- Pivot for a hand lever that latches a vehicle's drop gate.
- The lever turns between two fixed 3 mm lugs whose inner faces are 40 apart. An M8 bolt runs through both.
- The lever is a channel 36 high with a 12.3 hole in each flange. A wave spring, 12.5 inside and 4 high as fitted, fills the rest.
- The bolt must be fully tight, yet the lever must swing freely.
- Load: about 630 N across the pivot when someone falls against the gate.
- Mud and rain, no regular greasing.
- 200 a year.

A tight bolt would pinch the lever between its lugs. This tube takes the squeeze instead: at 40 mm it fills the whole space, the lugs are drawn onto its ends, and the lever and spring share its length without being clamped.

The outside is 12 mm, which leaves 0.3 in the lever's holes and passes the 12.5 spring. The 8.2 bore fits closely round the M8 bolt. Under 630 N, each 3 mm flange presses on the tube with about 9 MPa, so wear will be slow.

I use stainless 303 because the lever rubs on this surface in wet mud, where plating would wear through. It machines easily, and ground bar already has the right diameter and finish. The part is just drilled, parted off and tumbled.

The model, in build123d:

```python
"""Latch spacer. The lever turns on it; the bolt draws the base's two lugs tight on its ends."""

from build123d import *

LEVER_H = 36
SPRING_GAP = 4
SPACER_D = 12
PIVOT_BORE = 8.2
SHEET_T = 3
BASE_H = LEVER_H + SPRING_GAP + 2 * SHEET_T
LATCH_SPACER_L = BASE_H - 2 * SHEET_T
d = SPACER_D
bore_d = PIVOT_BORE
t = LATCH_SPACER_L

with BuildPart() as part:
    with BuildSketch():
        Circle(d / 2)
        Circle(bore_d / 2, mode=Mode.SUBTRACT)
    extrude(amount=t)

result = part.part
```
